The curved door of a robot's goods bay turns 105 degrees about an upright axis, guided at bottom and top by one of these on a flat plate. Two ball bearings, 13 mm across and 5 mm wide, run in it at 174 mm radius, 80 degrees apart, 6 to 11 mm off the lower plate and 7 to 12 mm off the upper one. Nylon pads on the door, 11.5 mm off the lower plate, rest on it with the door's weight of under 10 N. Rubber buffers of 14 mm stop the bearings at both ends of the lower one. Each plate has M4 threads at 158 mm radius, 18 and 80 degrees to each side of the middle, a locating hole of 4.1 mm at 174 mm radius in the middle, and slots 4.3 mm wide 70 degrees to each side. A cam on the door sweeps outside 184 mm radius. It runs without grease, and 4,000 are needed yearly.

Acetal is slippery and hard enough for small steel bearings, so the track runs dry. Moulding gives the curved groove, ears and pegs at once; milling 4,000 arcs a year would cost far more.

The groove is 13.2 to 13.35 mm wide for 13 mm bearings, so each rolls on one wall and clears the other. Walls and floor are about 3 mm. The track is 11.5 mm high, and the door's pads slide on its two rims. Outside it reaches 183.6 mm radius and just clears the cam.

The bearings need 92.5 degrees to each side of the middle. The groove runs on to 97, where a 14 mm buffer is squeezed into its end and stays by itself.

Three pegs under the floor locate the track. The screws only hold it down, through 4.8 mm holes that allow for shrinkage. A radius of 1.5 mm in the groove's corners keeps them from cracking, and light draft lets the core out.

The part in build123d (millimetres):

```python
"""Door track."""

import math
from build123d import *

WALL = 3
DRAFT = 1
ROOT_R = WALL / 2  # inside corners
COARSE_M4 = 4.8  # ISO 273 coarse, where a long moulding meets a drilled plate
DOOR_TRAVEL = 105
TRACK_R, TRACK_H, GROOVE_W, TRACK_EAR_R, TRACK_EARS = 174, 11.5, 13.2, 158, (-80, -18, 18, 80)
ROLLER_ANGLE = 40
ROLLER_D = 13
DOOR_BUFFER_D = 14  # squeezed into the groove's ends
TRACK_ANGLE = ROLLER_ANGLE + DOOR_TRAVEL / 2 + math.degrees((ROLLER_D + DOOR_BUFFER_D) / 2 / TRACK_R)
TRACK_PEG = 4
TRACK_PEGS = (-70, 0, 70)


def polar(radius, degrees):
    return radius * math.cos(math.radians(degrees)), radius * math.sin(math.radians(degrees))


def outline(corners, closed=True):
    """A wire through corners (u, v), or (u, v, radius) where the corner is rounded."""
    points, ends, edges = [Vector(c[0], c[1]) for c in corners], [], []
    for k, (point, corner) in enumerate(zip(points, corners)):
        if len(corner) == 2:
            ends.append((point, None, point))
            continue
        back, on = ((points[i % len(points)] - point).normalized() for i in (k - 1, k + 1))
        half, radius = math.radians(back.get_angle(on)) / 2, corner[2]
        leg = radius / math.tan(half)
        ends.append((point + back * leg, point + (back + on).normalized() * (radius / math.sin(half) - radius), point + on * leg))
    for k, (start, middle, stop) in enumerate(ends):
        following = ends[(k + 1) % len(ends)][0]
        if middle is not None:
            edges.append(Edge.make_three_point_arc(start, middle, stop))
        if (closed or k < len(ends) - 1) and (following - stop).length > 1e-6:
            edges.append(Edge.make_line(stop, following))
    return Wire(edges)


def prism(shape, start, stop, draft=0, plane=Plane.XY):
    """Corners or a face, extruded from one height over the plane to another, narrowing by the draft."""
    face = shape if isinstance(shape, Face) else Face(outline(shape))
    face, way = face if face.normal_at().Z > 0 else -face, (0, 0, abs(stop - start))
    solid = Solid.extrude_taper(face, way, draft) if draft else Solid.extrude(face, way)
    return plane.location * Pos(0, 0, start) * (solid if stop > start else solid.mirror(Plane.XY))


def turned(rows, angle=360):
    """Rows (radius, z), revolved about z; a sector lies evenly about +x."""
    solid = Solid.revolve(Plane.XZ * Face(outline(rows)), angle, Axis.Z)
    return solid if angle == 360 else solid.rotate(Axis.Z, -angle / 2)


def edges_at(part, z):
    """The edges that lie level at that height."""
    return part.edges().filter_by(lambda edge: all(abs((edge @ t).Z - z) < 1e-3 for t in (0, 0.5, 1)))


def track_outline(width):
    with BuildSketch(mode=Mode.PRIVATE) as slot:
        SlotArc(Edge.make_circle(TRACK_R, Plane.XY, -TRACK_ANGLE, TRACK_ANGLE), width)
    return slot.face()


with BuildPart() as track:
    add(prism(track_outline(GROOVE_W + 2 * WALL), 0, TRACK_H, DRAFT))
    add(prism(track_outline(GROOVE_W + 0.15), TRACK_H, WALL, 0.5), mode=Mode.SUBTRACT)
    fillet(edges_at(track, WALL), ROOT_R)
    for angle in TRACK_EARS:
        with Locations(Rot(0, 0, angle) * Pos(TRACK_EAR_R, 0)):
            add(prism([(-6, -6, 5), (8, -8), (8, 8), (-6, 6, 5)], 0, WALL))
            Hole(COARSE_M4 / 2)
    with Locations(*[polar(TRACK_R, angle) for angle in TRACK_PEGS]):
        add(turned([(0, 0), (TRACK_PEG / 2, 0), (TRACK_PEG / 2, -2), (TRACK_PEG / 2 - 0.5, -2.5), (0, -2.5)]))

result = track.part
```
